Top ring of a wafer robot's fixed base. The robot (40 kg, 31 N m tipping) hangs by it, and three lift rods slide through. Datum: axis and frame face; mm, angles anticlockwise from above.

- Frame below: 254 opening; six M6 from 30° and dowels 6 at 105°/285°, on 272. Six M6 levelling screws on 260, from 0°.
- Shell 249 outside, ending 3.4 up.
- Rods 25.4 at radius 94, 0°/120°/240°. Each runs between two rollers 20×10, pins 5×20, 21.5 either side along 42°/162°/−6°, 6.5 up; one adjustable. Pin keepers: M3 at (±9,±18.5) from the rod, x along that line.
- Seated 4 up, radius 94: posts 19.05 (M6, ends 1.5 higher) at 85°/275°/325°; bearing housings, pilot 24.4, at 30°/150°/210°, M4 at (14.3,±19.1), (−15.5,0) outward.
- Stops (M4): radius 109, 103.5°/256.5°/343.5°. Stay (M6): (−111.5,−26).
- Moving column, corners (x,y,radius): (−117,−13,11.5) (−42,−31,95) (−18,−75,14) (27,−81.5,60) (57.5,−51,20) (60,52,120) (77.5,98,11.5) (48,108,11.5) (−6,62,60) (−60,32,40) (−117,23,11.5).
- 150 yearly.

This plate sets where the rods run, so posts, bearing housings and roller pins must agree with each other. I mill it from 6061 plate and cut all their seats from below in one set-up.

It is 287 mm across and 14 mm thick. The full thickness stands over the frame, where the mounting threads go 8.5 mm deep. Inside, a recess 4 mm deep and 250.2 mm wide takes the shell's top edge and gives the seating face.

Each rod has a 29 mm hole, crossed by an 11 mm slot for its 10 mm rollers. One pin lies in a 5 mm groove and fixes the rod's place. The other groove is 7.6 mm wide and leaves its pin 0.3 mm toward the rod, so that roller can be pressed on until there is no play. At the 240° rod, a 5 mm groove centred on its roller would end only 0.35 mm from the column's opening, a wall that can tear out in milling. That groove therefore lies 1 mm off centre along its own length, away from the opening; this leaves a wall of 1 mm, and the groove still takes its 5×20 pin, which rests on 3.5 mm at one side of the slot and 5.5 mm at the other.

The column's opening follows its outline 2.5 mm away, too narrow for a finger. Post, stop and housing screws are counterbored from above.

CAD program (FreeCAD, mm):

```python
"""Flange."""

import math
import FreeCAD as App
import Part
from FreeCAD import Vector

SHELL_D = 249
FLANGE_D, FLANGE_T, FLANGE_RECESS, EDGE_R = 287, 14, 4, 1.5
SHELL_SEAT = SHELL_D + 1.2
LEVEL_PCD = 260  # six M6 threads for levelling screws
MOUNT_PCD, MOUNT_THREAD, MOUNT_DOWEL = 272, 8.5, 6  # underneath: six M6 threads and two dowel holes, by which the robot hangs in a 254 opening
ROD_D, ROD_R = 25.4, 94
LIFTS = [(240, -1), (0, 1), (120, 1)]  # where each rod stands, and on which side its ball screw lies
SCREW_OFF, POST_OFF, STOP_OFF, STOP_R = 30, 35, 16.5, 109
POST_D = 19.05
POST_HEAD = 1.5
STAY_AT = (-111.5, -26)
STAY_THREAD = 5.5
HOUSING_HOLES = [(14.3, 19.1), (14.3, -19.1), (-15.5, 0)]
HOUSING_PILOT, HOUSING_PILOT_H = 24.4, 1.5
ROLLER_D, ROLLER_WAIST, ROLLER_W, ROLLER_LINES = 20, 17.6, 10, (-6, 42, 162)
ROLLER_OFF = (ROD_D + ROLLER_WAIST) / 2
PIN_D = 5
PIN_L = 20
PIN_SHIFTS = (-1, 0, 0)  # along each rod's 5 mm groove; the first keeps 1 mm of wall to the column's opening
KEEPER_HOLES = [(-9, 18.5), (9, 18.5)]
ROD_HOLE = 29
COLUMN = [(-117, -13, 11.5), (-42, -31, 95), (-18, -75, 14), (27, -81.5, 60), (57.5, -51, 20), (60, 52, 120), (77.5, 98, 11.5),
          (48, 108, 11.5), (-6, 62, 60), (-60, 32, 40), (-117, 23, 11.5)]  # corners and their radii
COLUMN_GAP = 2.5
PITCH = {2.5: 0.45, 3: 0.5, 4: 0.7, 5: 0.8, 6: 1, 8: 1.25}
CORE = {2.5: 2.05, 3: 2.5, 4: 3.3, 5: 4.2, 6: 5, 8: 6.8}
CLEAR = {2.5: 2.9, 3: 3.4, 4: 4.5, 5: 5.5, 6: 6.6}
SINK = {3: (6.2, 3.3), 4: (7.6, 4.4), 6: (11, 4)}  # counterbores; M6 takes a button head
CENTRE = ((0, 0),)


def polar(r, angle):
    return (r * math.cos(math.radians(angle)), r * math.sin(math.radians(angle)))


def ring(d, count, start=0):
    return [polar(d / 2, start + 360 * k / count) for k in range(count)]


def at(point=(0, 0), z=0, turn=0):
    return App.Placement(Vector(*point, z), App.Rotation(Vector(0, 0, 1), turn))


def spots(place, points):
    """Where the points of a placed piece lie in plan."""
    return [tuple(place.multVec(Vector(*p, 0)))[:2] for p in points]


RODS = [polar(ROD_R, a) for a, _ in LIFTS]
POST_ANGLES = [a - hand * POST_OFF for a, hand in LIFTS]
POSTS = [polar(ROD_R, a) for a in POST_ANGLES]
STOPS = [polar(STOP_R, a - hand * STOP_OFF) for a, hand in LIFTS]
SCREW_ANGLES = [a + hand * SCREW_OFF for a, hand in LIFTS]
SCREWS = [polar(ROD_R, a) for a in SCREW_ANGLES]
HOUSINGS = [at(p, 0, a) for p, a in zip(SCREWS, SCREW_ANGLES)]
GUIDES = [at(p, FLANGE_RECESS, a + half) for p, a in zip(RODS, ROLLER_LINES) for half in (0, 180)]
MOUNT_DOWELS = ring(MOUNT_PCD, 2, 105)


def bore(part, d, z0, z1, points=CENTRE):
    return part.cut([Part.makeCylinder(d / 2, abs(z1 - z0), Vector(*p, min(z0, z1))) for p in points])


def seat(part, d, face, floor, points=CENTRE, lead=0.5):
    """A fitted bore, upward, with its lead-in chamfer."""
    part = bore(part, d, face, floor, points)
    return part.cut([Part.makeCone(d / 2 + lead, d / 2, lead, Vector(*p, face)) for p in points])


def tapped(part, m, face, depth, points=CENTRE, deeper=3):
    """A blind thread, upward if depth is positive, drilled so many pitches deeper."""
    part = bore(part, m, face, face + depth, points)
    return bore(part, CORE[m], face, face + depth + math.copysign(deeper * PITCH[m], depth), points)


def reamed(part, d, face, depth, points):
    """A blind hole for a dowel, upward, drilled 1 mm deeper."""
    part = bore(part, d, face, face + depth, points)
    return bore(part, round(d - 0.2, 1), face, face + depth + 1, points)


def sunk(part, m, face, far, points, deep=None):
    """A screw's hole, counterbored from face."""
    part = bore(part, CLEAR[m], face, far, points)
    return bore(part, SINK[m][0], face, face + math.copysign(deep or SINK[m][1], far - face), points)


def rounded(corners):
    """An outline through corners (x, y, radius)."""
    arcs = []
    for i, (x, y, r) in enumerate(corners):
        corner = Vector(x, y, 0)
        back = (Vector(*corners[i - 1][:2], 0) - corner).normalize()
        ahead = (Vector(*corners[(i + 1) % len(corners)][:2], 0) - corner).normalize()
        half = back.getAngle(ahead) / 2
        middle = (back + ahead).normalize() * (r / math.sin(half) - r)
        reach = r / math.tan(half)
        arcs.append((corner + back * reach, corner + middle, corner + ahead * reach))
    edges = []
    for i, arc in enumerate(arcs):
        edges.append(Part.LineSegment(arcs[i - 1][2], arc[0]).toShape())
        edges.append(Part.Arc(*arc).toShape())
    return Part.Face(Part.Wire(edges))


def slot(length, width):
    """A slot along y, its length taken between the two centres."""
    r, y = width / 2, length / 2
    return Part.Face(Part.Wire([
        Part.LineSegment(Vector(r, -y, 0), Vector(r, y, 0)).toShape(),
        Part.Arc(Vector(r, y, 0), Vector(0, y + r, 0), Vector(-r, y, 0)).toShape(),
        Part.LineSegment(Vector(-r, y, 0), Vector(-r, -y, 0)).toShape(),
        Part.Arc(Vector(-r, -y, 0), Vector(0, -y - r, 0), Vector(r, -y, 0)).toShape(),
    ]))


def cut(part, outline, amount, place=at()):
    return part.cut(outline.transformed(place.toMatrix()).extrude(Vector(0, 0, amount)))


def oblong(w, h, r):
    return rounded([(-w / 2, -h / 2, r), (w / 2, -h / 2, r), (w / 2, h / 2, r), (-w / 2, h / 2, r)])


flange = Part.makeCylinder(FLANGE_D / 2, FLANGE_T)
flange = flange.makeFillet(EDGE_R, [e for e in flange.Edges if e.CenterOfMass.z > FLANGE_T - 0.01])
flange = seat(flange, SHELL_SEAT, 0, FLANGE_RECESS)  # takes the shell's top edge
flange = cut(flange, rounded(COLUMN).makeOffset2D(COLUMN_GAP), FLANGE_T)
for rod, line in zip(RODS, ROLLER_LINES):
    flange = cut(flange, oblong(2 * ROLLER_OFF + ROLLER_D + 3, ROLLER_W + 1, 2.5), FLANGE_T, at(rod, 0, line))
flange = bore(flange, ROD_HOLE, 0, FLANGE_T, RODS)
for guide, shift in zip(GUIDES[::2], PIN_SHIFTS):  # grooves for the rollers' pins; the wide one lets its pin be wedged toward the rod
    flange = cut(flange, slot(PIN_L, PIN_D), PIN_D, guide * at((ROLLER_OFF, shift)))
    flange = cut(flange, oblong(PIN_D + 2.6, PIN_L + 3, PIN_D / 2), PIN_D, guide * at((-ROLLER_OFF - 1, 0)))
flange = tapped(flange, 3, FLANGE_RECESS, 6, [p for guide in GUIDES for p in spots(guide, KEEPER_HOLES)])
flange = seat(flange, POST_D + 0.02, FLANGE_RECESS, FLANGE_RECESS + POST_HEAD, POSTS)
flange = sunk(flange, 6, FLANGE_T, FLANGE_RECESS, POSTS)
flange = sunk(flange, 4, FLANGE_T, FLANGE_RECESS, STOPS + [p for housing in HOUSINGS for p in spots(housing, HOUSING_HOLES)], 5.4)
flange = seat(flange, HOUSING_PILOT + 0.03, FLANGE_RECESS, FLANGE_RECESS + HOUSING_PILOT_H + 0.2, SCREWS, 0.3)
flange = tapped(flange, 6, FLANGE_RECESS, STAY_THREAD, [STAY_AT], 2)
flange = bore(flange, 6, 0, FLANGE_T, ring(LEVEL_PCD, 6))
flange = tapped(flange, 6, 0, MOUNT_THREAD, ring(MOUNT_PCD, 6, 30))
flange = reamed(flange, MOUNT_DOWEL, 0, MOUNT_THREAD, MOUNT_DOWELS)

result = flange.removeSplitter()
Part.show(result)
```
